- Keeps a strapped-on battery of up to 80 g from sliding on a quadcopter's top plate, and off the screw heads there.
- Datum: aircraft centre; x aft, y to each side, mm. The plate is symmetrical.
- Plate edge: y 12.3 as far as x 10, 14.6 from x 12 to 23.5, 12.3 from x 25.5 to 37.5, 14.3 from x 40 on.
- Screw heads, 4 across and 1.2 high: (17.9, ±8.3), with others at x -34.6 and 58.4.
- Windows in the plate, to stay open, by corners:
  - front pair (-17, 3.2), (-2.8, 3.2), (-6, 8.4), (-20, 8.4)
  - side pair (1.7, 3), (4.5, 3), (7.8, 8.7), (-1.8, 8.7)
  - rear pair (31.5, 3.2), (47.5, 3.2), (50, 4.9), (46, 7.7), (28.3, 7.7)
  - middle (19.2, ±4.8), (25.2, ±1.2)
- Sun, dust, knocks. 3,000 a year.

Grip and height settle this piece. EPDM rubber grips a battery's wrap and stands sunlight. At 1.5 mm it is 0.3 mm higher than the screw heads, so the battery rests on rubber and clears the heads, also where it overhangs the pad toward the front or rear screws. Two 4.6 mm holes clear the heads that fall inside the pad.

The outline follows the plate's edge and windows from about x -12 to 48. Where it meets the front and rear windows it ends in three fingers, which carry the grip on beside the openings.

The narrowest web, between a screw hole and the middle window, is only about 2.3 mm. That is too slender for a steel-rule die, so I cut the pad on the laser from self-adhesive sheet. It needs no tool, and the adhesive back holds the fingers flat.

The part in build123d (millimetres):

```python
"""Battery pad."""

import math
from build123d import *

PAD_T = 1.5
CORNER_R = 1
MID_POST = (17.9, 8.3)
WAIST = 12.3
TOP_TAB = [(10, WAIST), (12, 14.6), (23.5, 14.6), (25.5, WAIST), (37.5, WAIST), (40, 14.3)]
FRONT_SLOT = [(-17, 3.2), (-2.8, 3.2), (-6, 8.4), (-20, 8.4)]
SIDE_WINDOW = [(1.7, 3), (4.5, 3), (7.8, 8.7), (-1.8, 8.7)]
REAR_SLOT = [(31.5, 3.2), (47.5, 3.2), (50, 4.9), (46, 7.7), (28.3, 7.7)]
ARROW_WINDOW = [(19.2, 4.8), (25.2, 1.2)]
PAD_FRONT, PAD_REAR, PAD_FINGER, PAD_HOLE = -11.5, 46.3, 48.4, 4.6


def flipped(corners, sx=1, sy=-1):
    return [(sx * x, sy * y, *r) for x, y, *r in corners]


def both_sides(half):
    """A whole outline from its right half."""
    return [*half, *flipped([c for c in half if c[1]])[::-1]]


def pairs(*points):
    return [(x, side * y) for x, y in points for side in (1, -1)]


def outline(corners, radius=CORNER_R):
    """A face through the corners, each rounded."""
    points, edges, ends = [Vector(c[0], c[1]) for c in corners], [], []
    for k, corner in enumerate(corners):
        here, r = points[k], corner[2] if len(corner) > 2 else radius
        back, on = (points[k - 1] - here).normalized(), (points[(k + 1) % len(points)] - here).normalized()
        half = math.acos(max(-1, back.dot(on))) / 2
        ends.append((here + back * (r / math.tan(half)), here + (back + on).normalized() * (r / math.sin(half) - r), here + on * (r / math.tan(half))) if r else (here,))
    for before, this in zip([ends[-1], *ends], ends):
        edges.append(Edge.make_line(before[-1], this[0]))
        if len(this) > 1:
            edges.append(Edge.make_three_point_arc(*this))
    face = Face(Wire(edges))
    return face if face.normal_at().Z > 0 else -face


inner, outer = FRONT_SLOT[1:3]
front = [(PAD_FRONT, inner[1]), inner, outer, (PAD_FRONT, outer[1]), (PAD_FRONT - 1, WAIST)]
rear = [(PAD_REAR, TOP_TAB[-1][1]), (PAD_REAR, REAR_SLOT[-1][1]), REAR_SLOT[-1], REAR_SLOT[0], (PAD_FINGER, REAR_SLOT[0][1], 2.8)]
with BuildPart() as pad:
    with BuildSketch():
        add(outline(both_sides([*front, *TOP_TAB, *rear]), 0.85))
        add([outline(SIDE_WINDOW, 0.85), outline(flipped(SIDE_WINDOW), 0.85), outline(both_sides(ARROW_WINDOW), 0.85)], mode=Mode.SUBTRACT)
        with Locations(*pairs(MID_POST)):
            Circle(PAD_HOLE / 2, mode=Mode.SUBTRACT)
    extrude(amount=PAD_T)

result = pad.part
```
